Lit tracking balls stand on thin stalks on a model boat's canopy. Each stalk needs a foot that joins it to the thin skin.

What it meets:
- an ABS canopy, 2.2 mm thick, with a 6 mm hole drilled square to the surface;
- a painted steel tube as stalk, 4 mm outside, whose lower end stands 2 mm below the canopy's outer surface;
- two lamp wires, 0.9 mm each, which run down inside the stalk and on into the boat.

What it must do:
- hold a 9 g ball up to 46 mm above the skin, square to it, through a snatch of five times its weight;
- keep water out, and cover the drilled hole's edge;
- stay small, so that it doesn't catch the cameras' eye.

Twelve a year.

Five times 9 g on a 46 mm lever is only 0.02 N m, so a small glued foot is enough. It is turned from black ABS rod. The same plastic as the canopy bonds well to it, and black doesn't shine in the cameras.

A 5.9 mm spigot fits the 6 mm hole and is 5 mm long. It passes the 2.2 mm skin and stands out 2.8 mm inside. In the hole the bond is only as long as the skin is thick, so a fillet of adhesive is laid round the end that stands out. A flange 9 mm across and 2 mm high sits on the canopy; it covers the hole's edge by 1.5 mm all round and carries the sealing adhesive.

The 4.1 mm bore runs right through. The stalk fills its upper 4 mm, and the wires go on through the rest into the boat. The flange's upper edge is bevelled by 1 mm.

The part in build123d (millimetres):

```python
"""Marker socket."""

from build123d import *

STALK_D = 4
SOCKET_D = 9
SOCKET_T = 2
SOCKET_HOLE = 6
SOCKET_DEPTH = 5


def lathe(points, mode=Mode.ADD):
    """Revolves an outline of (diameter, z) about Z in the part being built."""
    with BuildSketch(Plane.XZ) as section:
        Polygon(*[(d / 2, z) for d, z in points], align=None)
    face = section.sketch.face()
    add(Solid.revolve(face, 360, Axis.Z), mode=mode)


SOCKET_OUTLINE = [(SOCKET_D - 2, SOCKET_T), (SOCKET_D, SOCKET_T - 1), (SOCKET_D, 0), (SOCKET_HOLE - 0.1, 0), (SOCKET_HOLE - 0.1, 0.4 - SOCKET_DEPTH), (SOCKET_HOLE - 0.9, -SOCKET_DEPTH)]

with BuildPart() as part:
    lathe([(STALK_D + 0.1, SOCKET_T), *SOCKET_OUTLINE, (STALK_D + 0.1, -SOCKET_DEPTH)])

result = part.part
```
